Two cable receptacles stand on top of a motor, facing its shaft end. This part carries them and hides their leads. Origin: middle of its front lower edge; y up, z rearward, in mm.

- Receptacles at (±15.5, 26.3): 25 square flanges, M2.5 screws on a 19.8 square, tails 16 across reaching z 8.
- Motor top at y 0: an 18 bore, 6.8 deep, at z 11.5. Twelve leads pass it, up to 1.8 thick. A plastic snap bush, made for a 12 hole and 10.6 inside, keeps them from chafing on this part.
- A lug on the motor touches the front face; two M3 screws come through it at (±13, 4) and reach z 5.3.
- A flat lid behind, with M3 screws at (±24.2, 34.8) and (±14, 6.2).
- An earth terminal with an M4 screw, reached from behind.
- Height limit: y 55.
- Load: plugs tightened by hand.
- IP65. 4,000 a year.

Die-cast A380 gives a closed metal shell that earths both receptacles. A slide forms the neck; the rest draws along z with 1 to 1.5° of draft. Faces are then milled, the neck's outside and its groove turned, since the slide can't form an undercut, holes drilled, and the outside painted.

The box is 61 wide and 41 high, which takes both flanges with 2 beside each. It is 23 deep, so leads can turn behind the 8 mm tails. The front wall is 4 thick and the others about 3.5.

The neck is 17.8 across with an O-ring groove, and enters the motor's bore by 6.5. Its own 12 mm bore takes the snap bush, whose 10.6 mm leaves the leads loose.

A 4 mm wall is too thin for the screws, so bosses behind it reach z 11. All threads stay blind, and none leaks into the box. Lid bosses run the full depth to the rear face. The earth boss ends at z 14.5, where a driver reaches it from behind.

The part in FreeCAD (millimetres):

```python
"""Connector box."""

from math import radians, sin, tan

import FreeCAD as App
import Part
from FreeCAD import Vector


def lean(depth, angle):
    """How far a drafted wall moves over its depth."""
    return depth * tan(radians(angle))


def four(x, y):
    return [(x, y), (-x, y), (-x, -y), (x, -y)]


CORE_DRAFT = 1.5
LEAD = 0.5  # lead-in chamfers
SLIP = 0.06
NECK_SLIP = 0.2
GROOVE_DEPTH = 1.15
GROOVE_W = 2
GROOVE_AT = 1.5
PITCH = {2.5: 0.45, 3: 0.5, 4: 0.7, 5: 0.8, 6: 1, 8: 1}
THREAD_DEPTH = {2.5: 6.5, 3: 7, 4: 9.5, 5: 10.5, 6: 16}
EARTH_D = 9
BOX_L = 23
BOX_W = 61
BOX_H = 41
BOX_DRAFT = 1
FOOT_W, FOOT_H, FLARE_H = 47, 2.5, 7.5
BOX_SCREWS = [(-13, 4), (13, 4)]
BOX_WALL, BOX_FRONT, BOX_BOSS_D, BOX_BOSS_END = 3.5, 4, 6.5, 11
NECK_D, NECK_BORE, NECK_L, NECK_GROOVE_AT = 18, 12, 6.5, 2.5
BOX_EARTH_XY = (2, 26.3)
BOX_EARTH_END = 14.5
BOX_EARTH_THREAD = 8
LID_SCREWS = [(24.2, 34.8), (-24.2, 34.8), (-14, 6.2), (14, 6.2)]
POWER_XY, SIGNAL_XY = (-15.5, 26.3), (15.5, 26.3)
SOCKET_HOLES = four(9.9, 9.9)
SOCKET_HOLE = 16.5
SOCKET_SCREWS = [(x + u, y + v) for x, y in (POWER_XY, SIGNAL_XY) for u, v in SOCKET_HOLES]


def half_section(points):
    """A face of (radius, z) points, to be revolved."""
    corners = [Vector(r, 0, z) for r, z in points]
    return Part.Face(Part.makePolygon(corners + corners[:1]))


def bore(points):
    """The half section of a room whose wall runs through the points."""
    return half_section([(0, points[0][1]), *points, (0, points[-1][1])])


def drill_depth(d, depth=None):
    return (depth or THREAD_DEPTH[d]) + 3 * PITCH[d]


def tapped_hole(d, depth=None):
    """A blind thread toward +z, with the core hole beyond it."""
    core, depth, deep = (d - PITCH[d]) / 2, depth or THREAD_DEPTH[d], drill_depth(d, depth)
    section = half_section([(0, 0), (d / 2, 0), (d / 2, depth), (core, depth), (core, deep), (0, deep + lean(core, 20))])
    return section.revolve(Vector(0, 0, 0), Vector(0, 0, 1), 360)


def post(d, z0, z1, draft=CORE_DRAFT):
    """A drafted boss that is d across at its free end z1."""
    length = abs(z1 - z0)
    return Part.makeCone(d / 2 + lean(length, draft), d / 2, length, Vector(0, 0, z0), Vector(0, 0, z1 - z0))


def spigot(d, at, length, groove_at=GROOVE_AT, play=SLIP):
    """The outline of a spigot with its O-ring groove, from its shoulder to its tip."""
    r, root = (d - play) / 2, d / 2 - GROOVE_DEPTH
    steps = [(r, 0), (r, groove_at), (root, groove_at), (root, groove_at + GROOVE_W), (r, groove_at + GROOVE_W), (r, length - LEAD), (r - LEAD, length)]
    return [(radius, at + z) for radius, z in steps]


def box_outline(z, inset=0, foot=0, radius=1):
    """The box as seen along the axis: it flares out from its foot."""
    side, neck, shift = BOX_W / 2 - inset, FOOT_W / 2 - inset, inset / 2
    right = [(neck, foot), (neck, max(FOOT_H + shift, foot)), (side, FLARE_H + shift), (side, BOX_H - inset)]
    if foot > FOOT_H:
        right = right[1:]
    points = [Vector(x, y, z) for x, y in right + [(-x, y) for x, y in reversed(right)]]

    # each corner is one sharp point, or the three points of its arc
    corners = []
    for i, p in enumerate(points):
        if p.y <= FLARE_H - 1:
            corners.append([p])
            continue
        back = (points[i - 1] - p).normalize()
        ahead = (points[(i + 1) % len(points)] - p).normalize()
        half = back.getAngle(ahead) / 2
        inward = (back + ahead).normalize()
        reach = radius / tan(half)
        corners.append([p + back * reach, p + inward * (radius / sin(half) - radius), p + ahead * reach])

    edges = []
    for corner, following in zip(corners, corners[1:] + corners[:1]):
        if len(corner) == 3:
            edges.append(Part.Arc(*corner).toShape())
        edges.append(Part.makeLine(corner[-1], following[0]))
    return Part.Wire(edges)


def box_room():
    walls = {z: BOX_WALL + lean(BOX_L - z, CORE_DRAFT) for z in (BOX_FRONT, BOX_L)}
    return Part.makeLoft([box_outline(z, wall, wall, 2.5) for z, wall in walls.items()], True, True)


def placed(shape, points, z=0):
    """Copies of the shape at the (x, y) points."""
    return [shape.translated(Vector(x, y, z)) for x, y in points]


def turned_over(shape):
    return shape.rotated(Vector(0, 0, 0), Vector(1, 0, 0), 180)


NECK = spigot(NECK_D, 0, NECK_L, NECK_GROOVE_AT, NECK_SLIP)
NECK_PLACE = App.Placement(Vector(0, 0, BOX_L / 2), App.Rotation(Vector(1, 0, 0), 90))

box = Part.makeLoft([box_outline(0, lean(BOX_L, BOX_DRAFT)), box_outline(BOX_L)], True, True)
front_edges = [e for e in box.Edges if abs(e.CenterOfMass.z) < 1e-3 and e.CenterOfMass.y > FLARE_H]
box = box.makeChamfer(0.5, front_edges)
box = box.cut(box_room())

bosses = placed(post(BOX_BOSS_D, BOX_FRONT, BOX_BOSS_END), SOCKET_SCREWS + [(x, y + 0.5) for x, y in BOX_SCREWS])
box = box.multiFuse(bosses).removeSplitter()
box = box.multiFuse(placed(post(BOX_BOSS_D + 1, BOX_FRONT, BOX_L), LID_SCREWS)).removeSplitter()
box = box.multiFuse(placed(post(EARTH_D, BOX_FRONT, BOX_EARTH_END), [BOX_EARTH_XY])).removeSplitter()

neck = bore(NECK).revolve(Vector(0, 0, 0), Vector(0, 0, 1), 360)
box = box.fuse(neck.transformed(NECK_PLACE.toMatrix())).removeSplitter()
box = box.cut(Part.makeCylinder(NECK_BORE / 2, NECK_L + BOX_WALL + 1, Vector(0, -NECK_L, BOX_L / 2), Vector(0, 1, 0)))

holes = placed(post(SOCKET_HOLE, BOX_L, 0), [POWER_XY, SIGNAL_XY])
holes += placed(tapped_hole(2.5), SOCKET_SCREWS)
holes += placed(tapped_hole(3), BOX_SCREWS)
holes += placed(turned_over(tapped_hole(3)), LID_SCREWS, BOX_L)
holes += placed(turned_over(tapped_hole(4, BOX_EARTH_THREAD)), [BOX_EARTH_XY], BOX_EARTH_END)
for hole in holes:
    box = box.cut(hole)

result = box.removeSplitter()
Part.show(result)
```
